Every unit of a robot's bag gripper bolts to this plate. Datum: its centre, x along the bag.

- Above: a 160 mm round spacer, bored 62, with an open window that starts 30 mm above the plate; six M10 on a 125 circle from 30°, two M8 on the same circle at 60° and 240°, 8 mm locating pins, a round one at x = −62.5 and a flat-sided one at x = 62.5.
- Below: four bearing hangers, each with two M8 at x = ±230, y = ±136 and ±184. Two press cylinders at x = ±96, M8 at y = ±40, air ports at y = ±16.
- On top: a valve block, 170 × 70, at (0, 205), and a sensor box, 140 × 100, at (−65, −222), each with two M6 100 apart in x. Switch leads pass M12 glands at (±96, −92).

When the jaws shut, each hanger is pulled inward with 2.8 kN, 56 mm below the plate. A bag weighs 25 to 50 kg, but the gripper must bear a load of up to 130 kg. Weight counts against the robot's payload. Dusty, hosed down; 500 a year.

A flat plate with many holes suits laser cutting, with the accurate and threaded holes finished by drill, reamer and tap. In 6061-T6 it weighs about 9 kg. The same plate in steel would weigh 26 kg, and those 17 kg would come off the payload.

It is 496 × 570 mm. The length follows from the hangers, which reach x = ±240, and the width from the sensor box, which reaches y = −272. The corners are rounded to 60 mm.

Thickness follows from the jaws. As they shut, the two hangers on each side bend the plate with 2 × 2.8 kN × 62 mm = 350 N·m. Over a section 496 wide and 12 thick that is about 30 MPa, and a load of 130 kg adds about 10. Beside a hanger the moment has not yet spread: a strip about 90 wide carries 2.8 kN × 62 mm = 174 N·m there, at about 80 MPa, or 90 with the load. As it only bends one way, that is a swing of 45 MPa either side of a mean of 45. Bare 6061-T6 bears a swing of about 80 at that mean, which leaves room for what anodising takes. That is low enough for a load repeated with every bag.

The two pin holes are reamed to 8.03 mm, so another gripper goes back in the same place. The plate is anodised against dust and water, with the reamed and tapped holes masked.

The plate shuts the spacer's bore from below, and without a drain, wash water that enters by the window would stand up to 30 mm deep on it. A 10 mm hole at the plate's centre lets it out, between the two press cylinders.

CAD program (CadQuery, mm):

```python
"""Gripper plate. The origin is the middle of its underside, with z up; its neighbours are first placed from the robot's tool flange, 124 above the plate's top."""

import cadquery as cq

CLEAR = {6: 6.6, 8: 9, 10: 11}
SPACER_DOWEL_D = 8
LOCATOR_OVER = 0.03
FLANGE_BOLT_COUNT, FLANGE_BOLT_R, FLANGE_BOLT_START = 6, 62.5, 30
PLATE, PLATE_T, PLATE_R = (496, 570), 12, 60
DRAIN_D = 10  # lets wash water out of the spacer's bore
JAW_Y = 160  # the jaw shafts, from the middle
HANGER_X = 220
HANGER_T = 20
HANGER_PITCH = 48
PRESS_X = 96
PRESS_PITCH = 80
PRESS_PORTS = 32
PRESS_PORT_D = 18
VALVES = (0, 205)
IO_BOX = (-65, -222)
UNIT_PITCH = 100
SWITCH_GLANDS = [(way * PRESS_X, -92) for way in (1, -1)]
SWITCH_GLAND_D = 12
SPACER_SCREW_COUNT, SPACER_SCREW_START = 2, 60  # plate and spacer go on as one
SPACER_DOWELS = [(-FLANGE_BOLT_R, 0), (FLANGE_BOLT_R, 0)]

HANGER_SCREWS = [
    (side * (HANGER_X + HANGER_T / 2), jaw * JAW_Y + end * HANGER_PITCH / 2)
    for jaw in (1, -1)
    for side in (1, -1)
    for end in (1, -1)
]
UNIT_SCREWS = [(x + end * UNIT_PITCH / 2, y) for x, y in (VALVES, IO_BOX) for end in (-1, 1)]

plate = (
    cq.Workplane("XY")
    .rect(*PLATE)
    .extrude(PLATE_T)
    .edges("|Z")
    .fillet(PLATE_R)
    .faces(">Z")
    .workplane(origin=(0, 0, PLATE_T))
    .polarArray(FLANGE_BOLT_R, FLANGE_BOLT_START, 360, FLANGE_BOLT_COUNT)
    .hole(CLEAR[10])
    .pushPoints(HANGER_SCREWS)
    .hole(CLEAR[8])
    .rarray(2 * PRESS_X, PRESS_PITCH, 2, 2)
    .hole(CLEAR[8])
    .pushPoints(UNIT_SCREWS)
    .hole(CLEAR[6])
    .pushPoints(SWITCH_GLANDS)
    .hole(SWITCH_GLAND_D)
    .polarArray(FLANGE_BOLT_R, SPACER_SCREW_START, 360, SPACER_SCREW_COUNT)
    .hole(CLEAR[8])
    .pushPoints(SPACER_DOWELS)
    .hole(SPACER_DOWEL_D + LOCATOR_OVER)
    .rarray(2 * PRESS_X, PRESS_PORTS, 2, 2)
    .hole(PRESS_PORT_D)
    .pushPoints([(0, 0)])
    .hole(DRAIN_D)
)

result = plate
```
